The upper leg of a display lander runs from hip to knee. Visitors must be able to see how it carries load, and it should be light. Datum: the hip axis; x toward the knee axis at 458, y along the axes, z up; mm.

- A hinge fork bolts to each end. The forks' flat faces lie at x 25 and x 433 and are 30 high.
- Each fork has a tongue 17.9 thick, 60 wide and 13 long, with a 2 radius at its root and its end rounded in plan to a radius of 24.85 beyond y ±12.
- Two M8 screws per fork, at y ±8.5, reach 23.5 past the fork's face.
- Worst load: 950 N upward at the knee, with the hip locked.
- Sideways knocks at the foot twist it.
- Four a year.

An open truss shows its load paths, and milling it from solid 7075-T6 avoids joints. The top and lower chords lie 63 mm apart. Near the hip the moment is about 386 N m, so each carries 6.1 kN: 46 MPa in the 13 mm lower chord and less in the 14 mm top one. That is the direct stress alone: the chords also bend, as they turn into the end blocks through elbows, and with this the thigh bears about 210 MPa. A third chord of 11 mm crosses from one side of the hip end to the other side of the knee end, so the truss is not flat. Braces of 6 to 8 mm join them. It remains soft in twist, which I accept for the open form. A knock of 250 N sideways at the foot, on top of the worst load, brings it to 470 MPa against a yield of 500: it holds, but with only 6% to spare, and a harder knock can bend it for good.

All bars are round, with fillets of 3.5 mm for a 6 mm ball mill and 5.5 where only a longer 10 mm one reaches.

The end blocks are 76 × 30 mm. A disc cutter of 25 mm radius sinks an 18 mm slot for the tongue. Its mouth is relieved 2 mm to clear the root radius, so the fork bears on lands above and below.

The part in CadQuery (millimetres):

```python
"""Thigh."""

import math

import cadquery as cq

THIGH = 458
TAP_DRILL = {4: 3.3, 5: 4.2, 6: 5, 8: 6.8, 10: 8.5}
PITCH = {4: 0.7, 5: 0.8, 6: 1, 8: 1.25, 10: 1.5}
DRILL_POINT = 0.3  # a 118 degree point, over the diameter
BLOCK_FACE, BLOCK_HALF = 25, (38, 15)
SPOT_D = 5
SPOT_DEEP = 3
SPOT_X = 36
TENON_THICK = 18
TENON_LONG = 13
TENON_GAP = 0.15
TENON_ROOT = 2
MORTISE_R, MORTISE_RUN, MORTISE_MOUTH = 25, 12, TENON_ROOT
FORK_SCREW_Y = 8.5
KNUCKLE_THREAD = 12.5
OPEN_FILLET, DEEP_FILLET, FLARE = 3.5, 5.5, 28  # for the 6 ball mill; where only the longer 10 reaches; the length over which a chord swells into an elbow
THIGH_BLOCK = (61, 6)
BLOCK_CROWN = 180  # an end block's inner face, toward the bars, is domed to this radius, so that the ball mill's shank clears it
THIGH_TOP, THIGH_LOW = 26, -37
THIGH_CHORDS = {
    "low": (13, (36, 0, -4), (52, 0, THIGH_LOW, 22, 16), (393, 0, THIGH_LOW, 22, 15), (424, 0, -4)),
    "top": (14, (34, 0, 0), (56, 0, THIGH_TOP, 22, 16), (402, 0, THIGH_TOP, 22, 16), (424, 0, 0)),
    "skew": (11, (55, -26, 0), (152, -24, 1, 200, 11), (335, 24, 5, 200, 11), (403, 26, 0)),
}
THIGH_BRACES = {
    "heel": (7, DEEP_FILLET, ("low", 97), (50, 0, 6)),
    "rising 1": (8, DEEP_FILLET, ("low", 102), ("top", 156)),
    "falling 1": (7, DEEP_FILLET, ("low", 175), ("rising 1", 139)),
    "crossing": (6, DEEP_FILLET, ("top", 112), ("rising 1", 130)),
    "rising 2": (8, OPEN_FILLET, ("low", 179), ("skew", 232)),
    "falling 2": (8, OPEN_FILLET, ("low", 305), ("skew", 254)),
    "rising 3": (8, OPEN_FILLET, ("low", 310), ("top", 362)),
    "post 1": (8, OPEN_FILLET, ("skew", 236), ("top", 222)),
    "post 2": (8, OPEN_FILLET, ("skew", 256), ("top", 292)),
}


def at_face(origin, out):
    """A plane on a face, with z out of the metal."""
    return cq.Plane(origin=origin, normal=out)


def turned(*points):
    """A solid of revolution about z through (radius, z) points."""
    return cq.Workplane("XZ").polyline(points).close().revolve(360, (0, 0), (0, 1))


def tapped(size, deep, spare=3):
    """A blind thread down from z = 0, with the tap drill's hole beneath it."""
    r, floor = TAP_DRILL[size] / 2, deep + spare * PITCH[size]
    return turned((0, 2), (size / 2, 2), (size / 2, -deep), (r, -deep), (r, -floor), (0, -floor - 2 * r * DRILL_POINT))


MORTISE_FLOOR = BLOCK_FACE + TENON_LONG + TENON_GAP


def mortise():
    """What a disc cutter sweeps out of the thigh's end face."""
    return (
        cq.Workplane(origin=(MORTISE_FLOOR - MORTISE_R, 0, 0))
        .slot2D(2 * MORTISE_RUN + 2 * MORTISE_R, 2 * MORTISE_R, 90)
        .extrude(TENON_THICK / 2, both=True)
    )


SPOT_FACES = [at_face((SPOT_X, side * BLOCK_HALF[0], 0), (0, side, 0)) for side in (-1, 1)]
MORTISE_THREADS = [at_face((MORTISE_FLOOR, side * FORK_SCREW_Y, 0), (-1, 0, 0)) for side in (-1, 1)]


def other_end(part):
    """The same part at the far end of the thigh."""
    return part.rotate((THIGH / 2, 0, 0), (THIGH / 2, 0, 1), 180)


def jig_spot():
    return turned((0, 1), (SPOT_D / 2, 1), (SPOT_D / 2, -SPOT_DEEP), (0, -SPOT_DEEP - SPOT_D * DRILL_POINT))


def centre_line(corners):
    """The edges of a line through the corners, with an arc at each elbow."""
    points = [cq.Vector(*corner[:3]) for corner in corners]
    edges, start = [], points[0]
    for k in range(1, len(points) - 1):
        corner, radius = points[k], corners[k][3]
        back = (points[k - 1] - corner).normalized()
        onward = (points[k + 1] - corner).normalized()
        half = back.getAngle(onward) / 2
        reach = radius / math.tan(half)
        middle = corner + (back + onward).normalized() * (radius / math.sin(half) - radius)
        edges.append(cq.Edge.makeLine(start, corner + back * reach))
        start = corner + onward * reach
        edges.append(cq.Edge.makeThreePointArc(corner + back * reach, middle, start))
    edges.append(cq.Edge.makeLine(start, points[-1]))
    return edges


def round_bar(d, *corners):
    """A chord or brace. Its elbows and roots keep their own diameter; between them it swells smoothly from d."""
    sizes = [corner[4] for corner in corners[1:-1]] or [d]
    runs = centre_line(corners)
    bar = cq.Workplane()
    for k, edge in enumerate(runs):
        start, end = sizes[max(k - 1, 0) // 2], sizes[min(k // 2, len(sizes) - 1)]
        origin, along, middle = edge.positionAt(0), edge.tangentAt(0), edge.positionAt(0.5)
        outward = cq.Vector(0, middle.y, middle.z)
        outward = outward - along * outward.dot(along)
        if k % 2 or k in (0, len(runs) - 1) or start == end == d:
            run = cq.Workplane(cq.Plane(origin, outward, along)).circle(start / 2).sweep(edge)
        else:
            length = edge.Length()
            # each flare is two equal arcs, tangent to the bar at both ends
            r1, r2 = [((FLARE / 2) ** 2 + ((size - d) / 4) ** 2) / ((size - d) / 2) for size in (start, end)]
            run = (
                cq.Workplane(cq.Plane(origin, along, along.cross(outward)))
                .moveTo(0, 0)
                .lineTo(0, start / 2)
                .radiusArc((FLARE / 2, (start + d) / 4), r1)
                .radiusArc((FLARE, d / 2), -r1)
                .lineTo(length - FLARE, d / 2)
                .radiusArc((length - FLARE / 2, (end + d) / 4), -r2)
                .radiusArc((length, end / 2), r2)
                .lineTo(length, 0)
                .close()
                .revolve(360, (0, 0), (1, 0))
            )
        bar = bar.union(run)
    return bar


def point_at(corners, x):
    """The point at x on the straight runs between the corners."""
    for a, b in zip(corners, corners[1:]):
        if a[0] <= x <= b[0]:
            t = (x - a[0]) / (b[0] - a[0])
            return tuple(a[i] + t * (b[i] - a[i]) for i in range(3))


def members(chords, braces):
    """Each bar of a truss, with the fillet at its ends."""
    corners = {name: chord[1:] for name, chord in chords.items()}
    bars = [(round_bar(*chord), DEEP_FILLET) for chord in chords.values()]
    for name, (d, radius, *ends) in braces.items():
        corners[name] = [point_at(corners[end[0]], end[1]) if end[0] in corners else end for end in ends]
        bars.append((round_bar(d, *corners[name]), radius))
    return bars


def shared_by(*shapes):
    """A filter for the edges along which the shapes meet."""

    def meets(edge):
        middle = cq.Vertex.makeVertex(*edge.positionAt(0.5).toTuple())
        return all(shape.distance(middle) < 0.01 for shape in shapes)

    return meets


def truss(ends, chords, braces):
    """Round bars between the solid ends, each filleted to what it meets."""
    part = ends
    for bar, radius in members(chords, braces):
        seam = shared_by(bar.val(), part.val())
        part = part.union(bar).edges().filter(seam).fillet(radius)
    return part


def end_block(end, radius):
    crown = (
        cq.Workplane()
        .sphere(BLOCK_CROWN)
        .rotate((0, 0, 0), (0, 0, 1), 180)
        .translate((end - BLOCK_CROWN, 0, 0))
    )
    return (
        cq.Workplane("YZ", origin=(BLOCK_FACE, 0, 0))
        .rect(2 * BLOCK_HALF[0], 2 * BLOCK_HALF[1])
        .extrude(end)
        .intersect(crown)
        .faces("%SPHERE")
        .edges()
        .fillet(radius)
    )


def thigh_ends():
    block = end_block(*THIGH_BLOCK)
    return block.union(other_end(block))


def make_thigh():
    """The mouth of each mortise is relieved, so that the fork bears on the two outer lands."""
    thigh = truss(thigh_ends(), THIGH_CHORDS, THIGH_BRACES)
    spot, screw_hole = jig_spot().val(), tapped(8, KNUCKLE_THREAD, 2).val()
    mouth = cq.Workplane(origin=(BLOCK_FACE, 0, 0)).box(
        2 * MORTISE_MOUTH, 4 * BLOCK_HALF[0], TENON_THICK + 2 * MORTISE_MOUTH
    )
    cutters = [mouth, mortise()]
    cutters += [cq.Workplane(obj=screw_hole.moved(cq.Location(plane))) for plane in MORTISE_THREADS]
    cutters += [cq.Workplane(obj=spot.moved(cq.Location(plane))) for plane in SPOT_FACES]
    for cutter in cutters:
        thigh = thigh.cut(cutter).cut(other_end(cutter))
    return thigh


result = make_thigh()
```
